Cartons on a roller conveyor slide along this part on their way to an end stop. Distances are upstream from the stop; heights are above the rollers.

- Cartons: up to 30 kg, 290 mm high, 405 mm long.
- Guide them from no more than 100 mm before the stop to at least 1,150 mm.
- Two M12 threaded rods hold it, square to its back, at 338 and 914 mm, both at height 79 mm. Each is screwed into a stainless nut that is welded on the back; the model still lacks these nuts.
- Worst load: a jammed carton leans its full 294 N on a free end.
- Clear the rollers by at least 10 mm. The posts for the rods stand 143 mm behind the guiding face.
- Cardboard rubs on it all day and must not be marked.
- 300 a year.

The free ends decide the section. The guide runs from 78 to 1,178 mm, so it overhangs a rod by up to 264 mm, and a leaning carton bends it with 294 × 0.264 = 78 N m. A flat strip 116 mm high and 3 mm thick would see about 450 MPa and stay bent. With a 20 mm lip turned back along both long edges, the modulus rises from 174 to about 650 mm³ and the stress falls to 120 MPa.

Along top and bottom, the lips also present a bent edge to the cartons, not a cut one. The guide's two ends are cut, though, and every carton slides past them. Left sharp, they and the lips' rims would score card and cut hands, so all cut edges are broken by 0.3 mm. The face reaches from 17 to 133 mm above the rollers, low enough to catch a carton near its base.

I use stainless 304 without a coat, because rubbing card would wear paint off and leave marks. The sheet is laser cut and bent twice, with 4.5 mm inside radii. The face has no holes, so nothing catches a carton's flap.

The model, in FreeCAD:

```python
"""Near guide. It lies on its face: x is the height above the floor, with the rollers' tops at 619.
y runs upstream from the guide's middle, which is 628 from the stop; z = 0 is the guiding face, and the lips point toward +z.
GUIDE_X is measured along the conveyor, with the stop at -482."""

import FreeCAD as App
import Part
from FreeCAD import Vector

RAIL_T = 3
GUIDE_X = (-1660, -560)
GUIDE_Z = (636, 752)
GUIDE_LIP = 20
EDGE_BREAK = 0.3  # ground on all cut edges

length = GUIDE_X[1] - GUIDE_X[0]
inside = 1.5 * RAIL_T  # bend radius


def rounded_box(x0, x1, z0, r):
    """A box along Y, as high as the lips, with its two long bottom edges rounded."""
    box = Part.makeBox(x1 - x0, length, GUIDE_LIP, Vector(x0, -length / 2, z0))
    bottom = [e for e in box.Edges
              if abs(e.CenterOfMass.z - z0) < 1e-4 and abs(e.CenterOfMass.y) < 1e-4]
    return box.makeFillet(r, bottom)


outer = rounded_box(GUIDE_Z[0], GUIDE_Z[1], 0, inside + RAIL_T)
inner = rounded_box(GUIDE_Z[0] + RAIL_T, GUIDE_Z[1] - RAIL_T, RAIL_T, inside)
part = outer.cut(inner)

ends = [e for e in part.Edges if abs(abs(e.CenterOfMass.y) - length / 2) < 1e-4]
rims = [e for e in part.Edges
        if abs(e.CenterOfMass.z - GUIDE_LIP) < 1e-4 and abs(e.CenterOfMass.y) < 1e-4]  # the lips' long cut edges

result = part.makeChamfer(EDGE_BREAK, ends + rims)
Part.show(result)
```
